Chassis of a tape drive. Millimetres from the middle of the drive's lower front edge: (x,y), z up.
- 30,000 yearly; 15 N rearward push.
- Reel motors, 48 wide, 12 high, 14 mm boss below to z30: (-14.5,48), (-20.9,147.9); M2.5 ears, radius 29, z35, at 35°/155°/275° and 0°/120°/240°.
- Posts, 4 mm: (46,100.5), (46,137.5), z50.4; (33,120), (33,133), z45.5. Stepper under z41.5: (33,107), M2 at x±10; its 3 mm lead screw rises through the floor to z69.5.
- Cartridge, z49.1: 3 mm pins (-40,93), (22,93); pads (-45,9.6), (26.5,29).
- Leader's heel, 3 mm, tip z47.7: radius 47.8 about (19,123), -30°/99°, joining radius 24 about (39.6,111.1), -80°/-30°.
- M2.5 from above: z44 (-62,13.5), (-62,88), (50,28), (50,74.5), (58,25), (49,56.5), (60,15), (65.2,15); z45.6 (-17,9.5), (25.5,10); z79 (-58,108), (66.5,93), (60,184). M2, z44: (-37.7,10.4), (-48,87.5).
- M2.5 from below, z9.4: (-58,21), (44,14), (-59,100), (55,100), (-59,172), (55,172).
- Bay, M3, y41.2/120.4: x±73, z21.9; x±69.85, z0.
- Case, M2.5: sides x±70.4, y30/178, z30; front y1.9, x-54.8/17.4/51, z29.5; rear y195.4, x47.8, z33.
- Through the floor: leads in 12 x 5.4 grommets, (61,70) along y, (-46,104) along x, (-46.7,133.6) at 119°; flat cables, 6 wide (54,11.5), 12 wide (-1,17); head's two flexes, 22 x 3 slot (49,129).
- Cartridge tray's lips, lowest at z43.7, y19.8: x-65.2/-57.2 and 30.8/38.8.

So many seats at different heights, all tied to one tape plane, call for a die casting with a few machined faces. I choose aluminium A380.

The floor is 2.5 mm thick with its top at z 44, and a skirt hangs from it to z 20 for stiffness and for the case screws. The reel motors sit at z 35, so two round wells sink the floor to z 34 under them. Four legs carry the bay threads down to z 0.

A full cone round the front well would bulge up to 0.2 mm out of the front wall above the parting line at z 38, and undercut the upper die half by 0.13 mm. So I trim it flush with the wall, which leaves 2.4 mm there.

Posts, cartridge pins, pads and motor ears get raised bosses, cast with stock and cut in one set-up, so their heights agree. The 4 mm posts press into 3.98 mm bores; at the two outer posts these are 8.9 mm long.

The heel runs between two ribs rising to z 50.2. Their groove is 3.1 mm wide at the floor and 3.4 at the top, which gives the casting its draft. At the far end it widens into a funnel to catch the returning heel.

Bridge and board posts taper by 1° a side from 5.2 and 5 mm tips.

The part in FreeCAD (millimetres):

```python
"""Deck."""

import FreeCAD as App
import Part
from FreeCAD import Vector
from math import cos, radians, sin, tan

WIDTH = 146
CASE_T = 0.8
BAY_Y, BAY_Z, BAY_X = (41.2, 120.4), 21.9, 69.85  # 5.25 inch bay: M3, 79.2 apart, 139.7 across
FRONT_SCREWS, FRONT_SCREW_Z = (-54.8, 17.4, 51), 29.5
SIDE_SCREWS, SIDE_SCREW_Z = (30, 178), 30
BACK_SCREW = (47.8, 33)
FLOOR, DECK_T, PARTING, DECK_FOOT, WELL_FLOOR, MOTOR_Z = 44, 2.5, 38, 20, 34, 35
DECK_X, DECK_Y = 70.5, (1.8, 195.4)
TAPE_Z, SEAT_Z = 59.5, 49.1  # the tray's ledges sink 0.5 under the cartridge's seats
DATUM_PINS, DATUM_PADS = ((-40, 93), (22, 93)), ((-45, 9.6), (26.5, 29))
BRIDGE_POSTS, BRIDGE_Z = ((-58, 108), (66.5, 93), (60, 184)), 79
BOARD_POSTS = ((-58, 21), (44, 14), (-59, 100), (55, 100), (-59, 172), (55, 172))
CABLE_HOLES, CABLE_SLOT, HEAD_SLOT = ((61, 70), (-46, 104)), (12, 5.4), (49, 129)
PROTECT_SENSOR, ENTRY_SENSOR, SENSOR_EAR = (-37.7, 4.4), (-48, 81.5), 6
MOUTH_X = -13.2
TRAY_HALF = 53
GUIDE_SCREWS = {-1: ((-62, 13.5), (-62, 88)), 1: ((50, 28), (50, 74.5))}
BRACKET_SCREWS = ((58, 25), (49, 56.5))


def polar(radius, angle, centre=(0, 0)):
    return centre[0] + radius * cos(radians(angle)), centre[1] + radius * sin(radians(angle))


SUPPLY = (-14.5, 48)
PIVOT = (19, 123)
ARM = 47
HOME = 148
TAKE_UP = polar(ARM, HOME, PIVOT)
TRACK_R, TRACK_BEND, TRACK_W, TRACK_TOP = 47.8, (24, -80, -30), 3.1, 50.2  # the bend at the door: radius, from and to
MOTOR_EARS = 29
MOTOR_TURN = {SUPPLY: 215, TAKE_UP: 180}  # where each motor's lead points
WELLS, REEL_HOLE = {SUPPLY: 39.5, TAKE_UP: 36}, polar(29.5, 209, TAKE_UP)
GUIDE_X, HEAD_Y, GUIDE_SPAN = 46, 119, 37
GUIDES = [(GUIDE_X, HEAD_Y + side * GUIDE_SPAN / 2) for side in (-1, 1)]
MOTOR_SCREWS = [polar(MOTOR_EARS, turn + a, at) for at, turn in MOTOR_TURN.items() for a in (60, 180, 300)]
GUIDE_H = 15
BEARING_FLANGE = (8.2, 0.6)
COLLAR = (5, 1)
BEARING_Z = [TAPE_Z + side * (GUIDE_H / 2 + BEARING_FLANGE[1]) for side in (-1, 1)]
GUIDE_SEAT = BEARING_Z[0] - COLLAR[1]
POST_D = 4
POST_BORE = POST_D - 0.02
DATUM_BORE = 2.98
CARRIAGE_X, STEPPER_EARS = 33, 10
STEPPER, CARRIAGE_POST, FORK_POST = ((CARRIAGE_X, y) for y in (107, 120, 133))
HEAD_TRAVEL = 4.5
CARRIAGE_Z = 60
SLEEVE = (-10, 4)
HOLDER_SCREWS = ((60, 15), (65.2, 15))
MEMORY_Z = 45.6
MEMORY_SCREWS = ((-17, 9.5), (25.5, 10))
MAIN_Z = 7.8
BOARD_T = 1.6
MAIN_TOP = MAIN_Z + BOARD_T
PANEL_RIBBON = (54, 11.5)
MEMORY_RIBBON = (-1, 17)
TAP_DRILL = {2: 1.6, 2.5: 2.05, 3: 2.5, 4: 3.3}


def box(u0, u1, v0, v1, radius, front=None):
    """A rectangle between two corners, with rounded corners."""
    u0, u1 = sorted((u0, u1))
    v0, v1 = sorted((v0, v1))
    front = front or radius
    return [
        ((u1 - radius, v1 - radius), radius, 0, 90),
        ((u0 + radius, v1 - radius), radius, 90, 180),
        ((u0 + front, v0 + front), front, 180, 270),
        ((u1 - front, v0 + front), front, 270, 360),
    ]


def slot(centre, length, d, angle):
    """A slot with round ends, so long over all."""
    return [(polar((length - d) / 2, a, centre), d / 2, a - 90, a + 90) for a in (angle, angle + 180)]


def plate(start, end, outline, taper=0):
    """An outline, extruded from one height to another."""
    wires = []
    for z, inset in ((start, 0), (end, abs(end - start) * tan(radians(taper)))):
        arcs = [Part.makeCircle(radius - inset, Vector(*centre, z), Vector(0, 0, 1), a0, a1) for centre, radius, a0, a1 in outline]
        edges = []
        for arc, following in zip(arcs, arcs[1:] + arcs[:1]):
            edges += [arc, Part.makeLine(arc.Vertexes[-1].Point, following.Vertexes[0].Point)]
        wires.append(Part.Wire(edges))
    return Part.makeLoft(wires, True, True)


def pins(start, end, places, d, taper=0):
    """Round bosses or holes, d across at their start."""
    height, way = abs(end - start), Vector(0, 0, end - start)
    solids = []
    for x, y in places:
        at = Vector(x, y, start)
        if taper:
            solids.append(Part.makeCone(d / 2, d / 2 - height * tan(radians(taper)), height, at, way))
        else:
            solids.append(Part.makeCylinder(d / 2, height, at, way))
    return solids[0] if len(solids) == 1 else Part.makeCompound(solids)


def round_end(shape, z, radius):
    """Fillet the edges that lie at a height."""
    return shape.makeFillet(radius, [e for e in shape.Edges if all(abs(v.Z - z) < 1e-6 for v in e.Vertexes)])


def band(centre, z, radius, width, start, end, flare=0):
    """A sector of a ring about a centre, so much wider at its end."""
    stations = ((start, 0), ((start + end) / 2, flare / 2), (end, flare))
    inner, outer = (
        [Vector(*polar(radius + side * (width + more) / 2, a, centre), z) for a, more in stations] for side in (-1, 1)
    )
    return Part.Wire([
        Part.makeLine(inner[0], outer[0]),
        Part.Arc(*outer).toShape(),
        Part.makeLine(outer[2], inner[2]),
        Part.Arc(inner[2], inner[1], inner[0]).toShape(),
    ])


FLOOR_SCREWS = [*GUIDE_SCREWS[-1], *GUIDE_SCREWS[1], *BRACKET_SCREWS, *HOLDER_SCREWS]
STEPPER_SCREWS = [(STEPPER[0] + i * STEPPER_EARS, STEPPER[1]) for i in (-1, 1)]
SENSOR_SCREWS = [(x, y + SENSOR_EAR) for x, y in (PROTECT_SENSOR, ENTRY_SENSOR)]
UNDER, CARRIAGE_SEAT, POST_FOOT = FLOOR - DECK_T, CARRIAGE_Z + SLEEVE[0] - HEAD_TRAVEL, 36.5
DECK_SLOTS = [(*CABLE_HOLES[0], FLOOR, 90), (*CABLE_HOLES[1], FLOOR, 0), (*REEL_HOLE, WELL_FLOOR, 119)]
SEATS = [(GUIDES, GUIDE_SEAT, 7.8, FLOOR, 5), ([CARRIAGE_POST, FORK_POST], CARRIAGE_SEAT, 6.8, FLOOR, 2), (DATUM_PINS, SEAT_Z, 7.8, FLOOR, 2),
         (DATUM_PADS, SEAT_Z, 5.2, FLOOR, 2), (MOTOR_SCREWS, MOTOR_Z, 6.5, WELL_FLOOR, 2)]
BLIND = [*[((x, y, BRIDGE_Z), (0, 0, -1), 2.5, 6) for x, y in BRIDGE_POSTS], *[((x, y, MAIN_TOP), (0, 0, 1), 2.5, 6) for x, y in BOARD_POSTS],
         *[((x, y, MEMORY_Z), (0, 0, -1), 2.5, 6) for x, y in MEMORY_SCREWS], *[((s * BAY_X, y, 0), (0, 0, 1), 3, 6) for s in (-1, 1) for y in BAY_Y]]
THROUGH = [*[((x, y, FLOOR), (0, 0, -1), 2.5, 7) for x, y in FLOOR_SCREWS], *[((x, y, MOTOR_Z), (0, 0, -1), 2.5, 6) for x, y in MOTOR_SCREWS],
           *[((x, y, FLOOR + 1.5), (0, 0, -1), 2, 4) for x, y in STEPPER_SCREWS], *[((x, y, FLOOR), (0, 0, -1), 2, 5) for x, y in SENSOR_SCREWS],
           *[((x, DECK_Y[0], FRONT_SCREW_Z), (0, 1, 0), 2.5, 7) for x in FRONT_SCREWS], ((BACK_SCREW[0], DECK_Y[1], BACK_SCREW[1]), (0, -1, 0), 2.5, 7),
           *[((s * DECK_X, y, SIDE_SCREW_Z), (-s, 0, 0), 2.5, 7) for s in (-1, 1) for y in SIDE_SCREWS],
           *[((s * WIDTH / 2, y, BAY_Z), (-s, 0, 0), 3, 7.5) for s in (-1, 1) for y in BAY_Y]]


def track(foot, top):
    """The way of the leader block's heel, so wide at its foot and its top: a bend that swings the claws in at the cartridge's door,
    the arm's circle, and a funnel for the way back."""
    bend, first, merge = TRACK_BEND
    lofts = []
    for centre, radius, start, end, flare in ((polar(TRACK_R - bend, merge, PIVOT), bend, first, merge, 0), (PIVOT, TRACK_R, merge, 85, 0), (PIVOT, TRACK_R, 85, 99, 5)):
        wires = [band(centre, z, radius, width, start, end, flare) for z, width in ((FLOOR, foot), (TRACK_TOP, top))]
        lofts.append(Part.makeLoft(wires, True, True))
    return lofts[0].multiFuse(lofts[1:])


def make_deck_casting():
    x, (y0, y1) = DECK_X, DECK_Y
    skirt = box(-x, x, y0, y1, 3, front=5)
    deck = plate(PARTING, DECK_FOOT, skirt, taper=1)
    deck = deck.fuse(plate(PARTING, FLOOR, box(-x, x, y0 + 4.3, y1, 3), taper=2))
    envelope = deck  # still solid: it trims the front well flush with the front wall
    for front, top in ((y0 + 2.3, PARTING - DECK_T), (y0 + 6.6, UNDER)):
        hollow = plate(DECK_FOOT, top, box(2.3 - x, x - 2.3, front, y1 - 2.3, 2.7), taper=2)
        deck = deck.cut(round_end(hollow, top, 1))
    for at, radius in WELLS.items():
        deck = deck.fuse(pins(UNDER, WELL_FLOOR - DECK_T, [at], 2 * (radius + DECK_T), 3).common(envelope))
    for at, radius in WELLS.items():
        deck = deck.cut(round_end(pins(FLOOR, WELL_FLOOR, [at], 2 * radius, 3), WELL_FLOOR, 1))

    legs = [(s, y) for s in (-1, 1) for y in BAY_Y]  # they carry the bay's mounting holes
    for s, y in legs:
        deck = deck.fuse(plate(PARTING, 0, box(s * 66.2, s * WIDTH / 2, y - 3.4, y + 3.4, 1.5), taper=1))
        deck = deck.fuse(plate(PARTING, UNDER, box(s * 66.2, s * 70, y - 3.4, y + 3.4, 1.5)))
    for span in ((-69.8, -64.6), (61.2, 69.8)):
        deck = deck.fuse(plate(UNDER, CASE_T, box(*span, y1 - 5.4, y1 - 0.4, 1.5), taper=1))

    # behind the case screws
    for s in (-1, 1):
        for y in SIDE_SCREWS:
            deck = deck.fuse(plate(UNDER, 25, box(s * 63.7, s * 69.5, y - 3.2, y + 3.2, 1.5), taper=2))
    for u in FRONT_SCREWS:
        deck = deck.fuse(plate(PARTING - DECK_T, 25, box(u - 3.2, u + 3.2, y0 + 1, y0 + 6.6, 1.5), taper=2))
    deck = deck.fuse(plate(UNDER, 28, box(BACK_SCREW[0] - 3.2, BACK_SCREW[0] + 3.2, y1 - 6.8, y1 - 1, 1.5), taper=2))

    bosses = [
        pins(MAIN_TOP, UNDER, BOARD_POSTS, 5, -1),
        pins(BRIDGE_Z, FLOOR, BRIDGE_POSTS, 5.2, -1),
        plate(UNDER, PARTING - 1, box(HOLDER_SCREWS[0][0] - 3, 69.5, 12, 18, 1.5), taper=2),
        pins(PARTING, UNDER, FLOOR_SCREWS[:-2] + list(MEMORY_SCREWS[1:]), 5.6, -3),
        pins(MOTOR_Z - 6, WELL_FLOOR - DECK_T, MOTOR_SCREWS, 5.6, -3),
        pins(MEMORY_Z, WELL_FLOOR, MEMORY_SCREWS[:1], 5.2, -2),
        pins(MEMORY_Z, FLOOR, MEMORY_SCREWS[1:], 5.2, -2),
        pins(FLOOR + 1.5, FLOOR, STEPPER_SCREWS, 4.4, -2),
        pins(FLOOR - 5, UNDER, SENSOR_SCREWS, 4.4, -3),
        pins(POST_FOOT, UNDER, [CARRIAGE_POST, FORK_POST], 8.4, -3),
        *[pins(top, foot, places, d, -draft) for places, top, d, foot, draft in SEATS],
    ]
    for boss in bosses:
        deck = deck.fuse(boss)

    deck = deck.fuse(track(TRACK_W + 3.6, TRACK_W + 3.3))
    deck = deck.cut(track(TRACK_W, TRACK_W + 0.3))

    for u, v, top, angle in DECK_SLOTS:
        deck = deck.cut(plate(top, top - DECK_T, slot((u, v), *CABLE_SLOT, angle), taper=3))
    for s in (-1, 1):  # for the tray's lips
        deck = deck.cut(plate(FLOOR, FLOOR - 1, box(MOUTH_X + s * 43.5, MOUTH_X + s * TRAY_HALF, 18, 23, 1), taper=5))
    deck = deck.cut(pins(FLOOR, UNDER, [STEPPER], 5, 3))
    deck = deck.cut(pins(WELL_FLOOR, WELL_FLOOR - DECK_T, WELLS, 16, 3))
    for (u, v), half, top in ((PANEL_RIBBON, 4, FLOOR), (MEMORY_RIBBON, 7, WELL_FLOOR), (HEAD_SLOT, 11, FLOOR)):
        deck = deck.cut(plate(top, top - DECK_T, box(u - half, u + half, v - 1.5, v + 1.5, 1), taper=3))
    return deck


def tap(at, way, d, depth):
    return Part.makeCylinder(d / 2, depth, Vector(*at), Vector(*way))


result = (
    make_deck_casting()
    .cut(pins(GUIDE_SEAT, POST_FOOT, GUIDES + [CARRIAGE_POST, FORK_POST], POST_BORE))
    .cut(pins(SEAT_Z, UNDER, DATUM_PINS, DATUM_BORE))
    .cut([tap(*hole) for hole in BLIND + THROUGH])
    .cut([tap(at, way, TAP_DRILL[d], depth + 1.5) for at, way, d, depth in BLIND])
    .removeSplitter()
)
Part.show(result)
```
